Front shell of a lockable 1U server bezel; 30,000 a year, dark grey, V-0. It passes 17 l/s at under 3 m/s and stops a 6 mm rod.

Datum: centre of the rack-ear plane; x right, y up, z forward, mm. Stay within 482.6 x 43.66 and z 42. Keep z < 15 free where |x| < 205 and |y| < 19.

- Two rocking buttons: caps 20 x 30, flush, centred at x ±200.2, z 28.8, falling 13° outwards. Pivots 4.5 diameter, 23 long, at x ±215, z 19.5.
- Two latch plates behind them, on 2.9 x 8 screws at (±169.9, ±12.2, 24.5) and (±224, ±13.2, 14.5). Each pulls back with 100 N.
- Lock at (151.2, 12.2): face 12, head 2.8 deep, barrel 10. Its clip's screw: (132.5, 12.2, 26).
- Lock bar 8 x 1.2, along y 0, z 19.5 to 20.7; slides 5.
- Rack screw heads 9.5 x 3.7 at (±232.6, ±15.9).

One straight-pull moulding in PC-ABS V0 gives grille, walls and bosses together, coloured through.

The grille has 404 open cells, 4.6 mm across flats, which pass the air at about 2.5 m/s. Its back is flat at z 32.5, where the mould's cell pins meet the core. The crowned face therefore makes it 3 mm thick at the creases and 4.5 mm in the middle.

Walls are 2 mm with 1° of draft. Pockets thin the long walls to 0.9 mm beside the rack screw heads. When the bezel is pushed home, only the last 3 mm at each tip bears on the ears.

Cells over the grille's screw bosses stay blind, 2 mm deep, so the screws have plastic to grip. Saddles keep the button pivots from moving forward.

Cross ribs brace the long walls and are notched for the lock bar. Two lips reach 1.8 mm behind its edge, and the notches are wide enough to lower the bar in and slide it under them. The lock's head sits flush in a counterbore.

The part in build123d (millimetres):

```python
"""Shell."""

from functools import cache
from math import cos, dist, radians, tan
from build123d import *

LENGTH, WIDTH, DEPTH = 482, 43.5, 37
CREASE_X, CROWN, SLOPE = 171, 1.5, 13  # the crowned grille breaks into a slope at each end
DRAFT, END_DRAFT, RIB_DRAFT, EDGE_R, TIP_R = 1, 5, 0.5, 0.5, 1.2
FOOT, FOOT_H = 3, 0.8  # the tips bear on the host's ears, the long walls stand clear
CELL, COLUMN, ROW, COLUMNS, ROWS = 4.6, 5.6, 6.1, 65, 7  # across flats, the two pitches, the counts
NOTCH_Z = 30.5  # where the half cells end in the long walls
BLIND_DEPTH = 2  # three cells stay blind over each boss
SKIN = 0.9  # the least wall: the outermost cells are flattened to leave it
WALL, RIB, INSIDE_R, GRILLE_Z = 2, 1.4, 0.8, 32.5  # the grille's back is flat
PAD, PAD_Z = 6.5, 31.2  # what closes a blind cell or a half cell from behind
BULKHEADS, END_BULKHEAD_X = (7 * COLUMN, 19 * COLUMN), 183.3  # cross ribs, each side of the middle
LIP_X, LIP, SHUT_DRAFT = 12 * COLUMN, 1.8, 3  # two lips reach behind the lock bar
PLAY, SLIP = 0.3, 0.05  # in moulded running fits, and between metal faces
RACK_HOLE_X, POCKET_L, POCKET_H = 465.1 / 2, 10, 4.5  # pockets inside the long walls
HOST_ROOM = 15
BOSS_D = 5.8
PILOT_D = 2.4
PILOT_L = 7
INNER_BOSS, OUTER_BOSS = ((30 + 1 / 3) * COLUMN, 2 * ROW, 24.5), (224, 13.2, 14.5)
CLIP_BOSS_X, CLIP_Z = (23 + 2 / 3) * COLUMN, 26
BUTTON_X = 200.2
OPENING_L = 21
OPENING_W = 31
INNER_R, OUTER_R = 2.5, 4.5  # the corners toward the tip are rounder
RELIEF = 14  # the opening flares inward, so that the cap can rock
PIVOT_X = 215
PIVOT_Z = 19.5
PIVOT_D = 4.5
PIVOT_L = 23
YOKE_W = 16
FLANGE_H = 5.5
LOCK_X = 27 * COLUMN
LOCK_Y = 2 * ROW
LOCK_FACE_D = 12
LOCK_RING_D = 15
CAP_H = 1.2
LOCK_HEAD_H = 1.6
BARREL_D = 10
TIE_W, CRADLE_Y = 8, 2.5
STRIP = 1.2
BAR_Z = 19.5
BAR_W = 8
BAR_PLAY = 0.4
PLATE_Z = HOST_ROOM + WALL
BEARING_Y = (YOKE_W + PLAY) / 2
PLATE_BOSSES = [(x, side * y, z) for x, y, z in (INNER_BOSS, OUTER_BOSS) for side in (1, -1)]
BOSSES = [(end * x, y, z) for end in (1, -1) for x, y, z in PLATE_BOSSES] + [(CLIP_BOSS_X, LOCK_Y, CLIP_Z)]
BAR_ASIDE = LIP + PLAY
BAR_WAY_Z = BAR_Z + STRIP + PLAY
ENDS = [Rot(0, 0, 0), Rot(0, 0, 180)]
UP = (Align.CENTER, Align.CENTER, Align.MIN)


def face_z(x):
    """Height of the shell's front face."""
    return DEPTH - CROWN * min(abs(x) / CREASE_X, 1) ** 2 - max(abs(x) - CREASE_X, 0) * tan(radians(SLOPE))


LOCK_Z = face_z(LOCK_X)
SLOPE_PLANE = Plane(Location((BUTTON_X, 0, face_z(BUTTON_X)), (0, SLOPE, 0)))


def hang(top, bottom, taper=DRAFT, mode=Mode.ADD):
    """Extrudes the last sketch from top down to bottom, narrowing as it goes."""
    add(extrude(amount=top - bottom, taper=taper, mode=Mode.PRIVATE).mirror(Plane.XY.offset(top / 2)), mode=mode)


def span(x0, x1, width, y=0, mode=Mode.ADD):
    """A rectangle from x0 to x1 in the open sketch."""
    with Locations(((x0 + x1) / 2, y)):
        Rectangle(x1 - x0, width, mode=mode)


def button_outline(length, inset):
    with BuildSketch() as outline:
        Rectangle(length - 2 * inset, OPENING_W - 2 * inset)
        fillet(outline.vertices().group_by(Axis.X)[0], max(INNER_R - inset, INSIDE_R + EDGE_R))
        fillet(outline.vertices().group_by(Axis.X)[-1], OUTER_R - inset)
    return outline.sketch


def body(wall=0):
    """The bezel as a solid; with wall, the room inside it."""
    sink = wall / cos(radians(SLOPE))
    crease, foot = (CREASE_X, DEPTH - CROWN - sink), LENGTH / 2 - wall
    tip = foot - (face_z(foot) - sink) * tan(radians(END_DRAFT))
    end = [crease, (tip, face_z(tip) - sink), (foot, 0)]
    with BuildPart() as solid:
        with BuildSketch():
            Rectangle(LENGTH + 2 * WALL, WIDTH - 2 * wall)
        extrude(amount=GRILLE_Z if wall else DEPTH + WALL, taper=DRAFT)
        with BuildSketch(Plane.XZ) as side:
            with BuildLine():
                Polyline(*end, *[(-x, z) for x, z in end[::-1]])
                ThreePointArc((-CREASE_X, crease[1]), (0, DEPTH - sink), crease)
            make_face()
            fillet(side.vertices().group_by(Axis.Y)[1], TIP_R)
        extrude(amount=WIDTH, both=True, mode=Mode.INTERSECT)
    return solid.part


def end_edges(part):
    """The edges along both slopes and down the four corners."""
    middles = [(edge, edge.center()) for edge in part.edges()]
    return [edge for edge, at in middles if abs(at.X) > BUTTON_X and abs(at.Y) > WIDTH / 2 - 1.5 * WALL and at.Z > WALL]


def cell_places():
    """Centres of the open cells, the blind ones and the half cells in the long walls; the lock takes the place of three."""
    grids = [GridLocations(2 * COLUMN, ROW, COLUMNS // 2 + more, ROWS + more) for more in (0, 1)]
    places = [(p.position.X, p.position.Y) for grid in grids for p in grid.local_locations]
    places = [p for p in places if dist(p, (LOCK_X, LOCK_Y)) > ROW + SLIP]
    blind = [p for p in places if any(dist(p, boss[:2]) < CELL for boss in BOSSES)]
    half = [p for p in places if abs(p[1]) > WIDTH / 2 - WALL]
    return [p for p in places if p not in blind + half], blind, half


@cache
def cell(floor, row):
    """One cell as a solid, from the face down to floor; in the outermost row it is flattened to leave a skin."""
    with BuildPart() as pin:
        with BuildSketch():
            with Locations((0, row)):
                RegularPolygon(CELL / 2, 6, major_radius=False)
            if floor != NOTCH_Z:
                Rectangle(2 * CELL, WIDTH - 2 * (DEPTH * tan(radians(DRAFT)) + SKIN), mode=Mode.INTERSECT)
        hang(DEPTH + SLIP, floor)
    return pin.part


def honeycomb():
    """The open cells end at the grille's back; the four beside the lock are cut short by its ring."""
    open_cells, blind, half = cell_places()
    floors = [(x, y, min(GRILLE_Z, face_z(abs(x) + CELL) - WALL)) for x, y in open_cells]
    floors += [(x, y, face_z(x) - BLIND_DEPTH) for x, y in blind] + [(x, y, NOTCH_Z) for x, y in half]
    with BuildPart() as cells:
        add([Pos(x, 0) * cell(z, y) for x, y, z in floors])
        with Locations((LOCK_X, LOCK_Y, CLIP_Z)):
            Cone(LOCK_RING_D / 2, LOCK_RING_D / 2 - DEPTH * tan(radians(DRAFT)), DEPTH, align=UP, mode=Mode.SUBTRACT)
    return cells.part


def recesses():
    """What else is sunk in from the front."""
    with BuildPart() as sunk:
        # The lock's head lies flush in a counterbore
        for d, z in ((BARREL_D, CLIP_Z), (LOCK_FACE_D, LOCK_Z - CAP_H - LOCK_HEAD_H)):
            with Locations((LOCK_X, LOCK_Y, z)):
                Cone((d + PLAY) / 2, (d + PLAY) / 2 + DEPTH * tan(radians(RIB_DRAFT)), DEPTH, align=UP)
        # The broken rims of the buttons' openings
        with BuildSketch(*[Plane(end * SLOPE_PLANE.offset(-EDGE_R).location) for end in ENDS]):
            add(button_outline(OPENING_L / cos(radians(SLOPE)), 0))
        extrude(amount=WALL, taper=-45)
        # A way through one cell to the face of each lip
        high = GRILLE_Z - BAR_Z + PLAY
        with Locations(*[(x, -ROW / 2, BAR_Z - PLAY / 2) for x in (LIP_X, -LIP_X)]):
            Cone((CELL - PLAY) / 2 - high * tan(radians(SHUT_DRAFT)), (CELL - PLAY) / 2, high, align=UP)
    return sunk.part


def pads(places, bottom):
    """What closes the cells at these places from behind."""
    with BuildPart() as closed:
        with BuildSketch():
            with Locations(*places):
                RegularPolygon(PAD / 2, 6, major_radius=False)
        hang(GRILLE_Z, bottom)
    return closed.part


def ribs():
    # All that stands inside the shell
    _, blind, half = cell_places()
    with BuildPart() as inside:
        # Bulkheads brace the long walls; the lock bar drops into their notches and slides sideways under the lips
        with BuildSketch():
            for x in BULKHEADS:
                with GridLocations(2 * x, 0, 2, 1):
                    Rectangle(RIB, WIDTH)
        hang(GRILLE_Z, HOST_ROOM, RIB_DRAFT)
        with BuildSketch(Plane.XY.offset(HOST_ROOM)):
            span(-CREASE_X, CREASE_X, BAR_W + BAR_ASIDE + 2 * BAR_PLAY, BAR_ASIDE / 2)
        extrude(amount=BAR_WAY_Z - HOST_ROOM, taper=DRAFT, mode=Mode.SUBTRACT)
        with BuildSketch():
            with Locations(*[(x, LIP - BAR_W / 2) for x in (LIP_X, -LIP_X)]):
                Rectangle(RIB, WIDTH / 2, align=(Align.CENTER, Align.MAX))
        hang(GRILLE_Z, HOST_ROOM, RIB_DRAFT)
        # The last bulkheads clear the guide plates' flanges; their tongues keep the bar on its rails
        for width, z in ((WIDTH, PLATE_Z + FLANGE_H + PLAY), (BAR_W, BAR_WAY_Z)):
            with BuildSketch():
                with GridLocations(2 * END_BULKHEAD_X, 0, 2, 1):
                    Rectangle(RIB, width)
            hang(GRILLE_Z, z, RIB_DRAFT)
        # Saddles keep the trunnions down in the guide plate's bearings
        with BuildSketch():
            with GridLocations(2 * PIVOT_X, 2 * (BEARING_Y + PLAY) + RIB, 2, 2):
                Rectangle(PIVOT_D + 2 * RIB, RIB)
        hang(face_z(PIVOT_X), PIVOT_Z, RIB_DRAFT)
        with Locations((PIVOT_X, 0, PIVOT_Z), (-PIVOT_X, 0, PIVOT_Z)):
            Cylinder((PIVOT_D + PLAY) / 2, PIVOT_L, rotation=(90, 0, 0), mode=Mode.SUBTRACT)
        # Floors of the blind cells, and screw bosses
        add(pads(blind, PAD_Z))
        lean = tan(radians(RIB_DRAFT))
        for x, y, z in BOSSES:
            with Locations((x, y, z)):
                Cone(BOSS_D / 2, BOSS_D / 2 + (face_z(x) - z) * lean, face_z(x) - z, align=UP)
        # Seat of the lock: a collar tied to the wall, and a cradle that backs the clip
        with BuildSketch():
            with Locations((LOCK_X, LOCK_Y)):
                Circle(LOCK_RING_D / 2 - PLAY)
                Rectangle(TIE_W, LOCK_RING_D, align=(Align.CENTER, Align.MIN))
        hang(DEPTH, PAD_Z, RIB_DRAFT)
        with BuildSketch():
            with Locations((LOCK_X, LOCK_Y)):
                Circle(LOCK_RING_D / 2 - PLAY)
            split(bisect_by=Plane.XZ.offset(-LOCK_Y - CRADLE_Y))
        hang(DEPTH, CLIP_Z + PLAY, RIB_DRAFT)
        # Backs of the half cells, which keep the long walls closed
        add(pads(half, NOTCH_Z - RIB))
    return inside.part


@cache
def outside():
    """The solid bezel with all that is sunk into its front."""
    with BuildPart() as front:
        add(body())
        add(recesses(), mode=Mode.SUBTRACT)
        add(honeycomb(), mode=Mode.SUBTRACT)
        fillet(end_edges(front), EDGE_R)
    return front.part


@cache
def hollow():
    """The room behind the walls, with the buttons' openings, the rack screws' pockets and the relief of the rim."""
    with BuildPart() as opening:
        with BuildSketch(SLOPE_PLANE.offset(-WALL)):
            add(button_outline(OPENING_L / cos(radians(SLOPE)), -WALL * tan(radians(RELIEF))))
        extrude(amount=WALL, taper=RELIEF)
    with BuildPart() as room:
        add(body(WALL))
        add(ribs(), mode=Mode.SUBTRACT)
        fillet(end_edges(room), EDGE_R)
        add([end * opening.part for end in ENDS])
        # The bosses' pilots run on into the wall, to leave room under the screws' tips
        with Locations(*BOSSES):
            Cone(PILOT_D / 2, PILOT_D / 2 - PILOT_L * tan(radians(RIB_DRAFT)), PILOT_L, align=UP)
        with BuildSketch():
            with GridLocations(2 * RACK_HOLE_X, 0, 2, 1):
                RectangleRounded(POCKET_L, WIDTH - 2 * SKIN, INSIDE_R)
        extrude(amount=POCKET_H, taper=DRAFT)
        Box(LENGTH - 2 * FOOT, 3 * WIDTH, FOOT_H, align=UP)
    return room.part


with BuildPart() as shell:
    add(outside())
    add(hollow(), mode=Mode.SUBTRACT)

result = shell.part
```
